This board carries the mains supply and two relays of a draw-out controller. 50,000 a year. Datum in mm: middle of its front edge, which butts on the display board; x to the right, y rearwards.

- Two flexible arms hold it: at their roots, at y -8, the inner faces are at x ±39.6 and the arms 1.6 thick. Both faces are drafted 0.5°, which leaves 1.18 at the slots' rear ends. The arms end at y 19.4. Their slots, 1.8 high, run from y 3.2 to 16.05. They must take the pull on the chassis.
- The case is 85.9 wide inside, as far as y 84.1.
- Eight spring forks at a pitch of 10 touch it at y 76.9 and take a thickness of 1.6. 
- Two case ribs, 1.5 thick, stand at x ±20 from y 68.4 rearwards.
- Digit pins stand 1.4 out of the display board between x -26.6 and 3.6.
- Socket: eight pins, pitch 2.54, centred at x 16, y 12.8. Pillar hole: 3.2 at (5, 63.4).

The forks set the thickness: 1.6 mm FR4, with a routed outline. It is 85.4 mm wide, so all eight contacts fit along one edge, and it ends 6 mm beyond their touching points.

The front is narrowed to 76.6 mm to pass between the arms. On each side a tenon grows out over a 7 mm ramp to x 41.2. The ramps spread the arms, which then snap shut behind square shoulders at y 15.9. Each shoulder catches the arm over its whole thickness there, 1.18 mm, and stands 0.2 mm out beyond it, so the arms and not the socket take the pull. Inner and outer corners are rounded to 0.8 mm, except the shoulders' tips, which stay sharp to keep their full hold.

Two slots 2.6 mm wide let the case's ribs pass. They start at y 67.6, ahead of the ribs, so the ribs never stop the board. A 2 mm relief in the front edge clears the digits' pins.

The part in FreeCAD (millimetres):

```python
"""Power board. Names in _Y count from the controller's front face; the board's front edge, y = 0, lies at CARD_Y."""

import FreeCAD as App
import Part
from FreeCAD import Vector

COMB_Y = 79
POLAR_X, POLAR_SLOT = 20, 2.6  # slots for the two case ribs that stop an inverted chassis short of the contacts
DIGITS = 4
SV_X = -11.5
SV_PITCH = 8.2
ARM_END_Y = 30
PCB_T, PCB_R, RELIEF_D = 1.6, 0.8, 2
DISPLAY_Y = 9
CARD_W = 85.4
CARD_END_Y = 93.5
END_W = 76.6
TENON_X = 41.2
TENON_RAMP = 7
TENON_END_Y = 26.5
PILLAR_X = 5
PILLAR_Y = 74
PILLAR_HOLE = 3.2
PIN_HOLE = 1
PIN_PITCH = 2.54
LOW_HEADER_X = 16
HEADER_PINS = 8
SOCKET_ROW = 12.8
CARD_Y = DISPLAY_Y + PCB_T
CARD_L = CARD_END_Y - CARD_Y
relief_w = DIGITS * SV_PITCH
slots = (-POLAR_X, POLAR_X)

catch, waist = TENON_END_Y - CARD_Y, ARM_END_Y + PCB_R - CARD_Y


def at_catch(edge):
    c = edge.CenterOfMass
    return abs(abs(c.x) - TENON_X) < 0.01 and abs(c.y - catch) < 0.01


half = [(END_W / 2, 0), (TENON_X, TENON_RAMP), (TENON_X, catch), (END_W / 2, catch),
        (END_W / 2, waist), (CARD_W / 2, waist), (CARD_W / 2, CARD_L)]
outline = half + [(-x, y) for x, y in reversed(half)]
points = [Vector(x, y, 0) for x, y in outline]
board = Part.Face(Part.makePolygon(points + points[:1])).extrude(Vector(0, 0, PCB_T))

slot_l = CARD_END_Y - COMB_Y + PCB_R
cutouts = [Part.makeBox(POLAR_SLOT, 2 * slot_l, PCB_T, Vector(x - POLAR_SLOT / 2, CARD_L - slot_l, 0))
           for x in slots]
cutouts.append(Part.makeBox(relief_w, 2 * RELIEF_D, PCB_T, Vector(SV_X - relief_w / 2, -RELIEF_D, 0)))
board = board.cut(cutouts)

corners = [e for e in board.Edges if e.BoundBox.ZLength > PCB_T / 2 and not at_catch(e)]
board = board.makeFillet(PCB_R, corners)

first_pin = LOW_HEADER_X - (HEADER_PINS - 1) * PIN_PITCH / 2
pins = [Part.makeCylinder(PIN_HOLE / 2, PCB_T, Vector(first_pin + i * PIN_PITCH, SOCKET_ROW, 0))
        for i in range(HEADER_PINS)]
pillar = Part.makeCylinder(PILLAR_HOLE / 2, PCB_T, Vector(PILLAR_X, PILLAR_Y - CARD_Y, 0))

result = board.cut(pins + [pillar])
Part.show(result)
```
